Laboratory staff wipe this centrifuge's keypad with 70% ethanol, and none may get behind it. You design its cover.

It lies on a flat plastic face. Take x from the face's centre line and y up its slope. The face is 294 mm wide. Its top edge arches from y 82 at the sides to 91.6 in the middle, and its lower edge bows from about -4 at the sides to -30.

Twenty-two key openings, 11 to 23 mm across, lie within x -128 to 120 and y -17 to 85. In each, a switch needs 1.6 N over 0.3 mm; a gloved finger should need at most 5 N. Soft pads go on top.

A clear pane, 122 x 42 mm, lies flush in the face at (0, 46). It must show 116 x 36 mm of display and be sealed at its edge. Yearly need: 2,000.

Any hole at a key would be a way in for ethanol, so the foil runs unbroken over all 22 and bends under the finger. That asks for a thin, tough film that ethanol doesn't attack: polyester, 0.15 mm thick. Stiffness in bending grows with the cube of thickness, so 0.3 mm would be eight times as stiff and eat into the 5 N.

The only opening is the display's window, 116 x 36 mm. It leaves 3 mm of the pane all round for the adhesive, which closes that joint as well.

The outline is 291 mm wide and 119 mm high and follows the face's arched top and bowed foot. It stays 1 to 3 mm inside the edges, so nothing overhangs for a cloth to catch. The corners are rounded to 3 mm, since sharp ones peel first.

It is cut from adhesive-backed sheet on a steel-rule die, which makes outline and window in one stroke.

The part in CadQuery (millimetres):

```python
"""Keypad foil. Unbroken over the keys; its adhesive seals it to the panel and to the pane."""

import cadquery as cq

PANEL_HALF = 147.5
PANEL_TOP = 82
PANEL_CROWN = 92
PANEL_CHIN = -30
FOIL_T = 0.15
KEY_ROW = 46
WINDOW = (116, 36)

half = PANEL_HALF - 2
window = (
    cq.Workplane("XY")
    .center(0, KEY_ROW)
    .rect(*WINDOW)
    .extrude(FOIL_T)
    .edges("|Z")
    .fillet(1)
)
result = (
    cq.Workplane("XY")
    .moveTo(-half, PANEL_TOP - 1)
    .threePointArc((0, PANEL_CROWN - 1.5), (half, PANEL_TOP - 1))
    .lineTo(half, -1.5)
    .threePointArc((0, PANEL_CHIN + 1.5), (-half, -1.5))
    .close()
    .extrude(FOIL_T)
    .edges("|Z")
    .fillet(3)
    .cut(window)
)
```
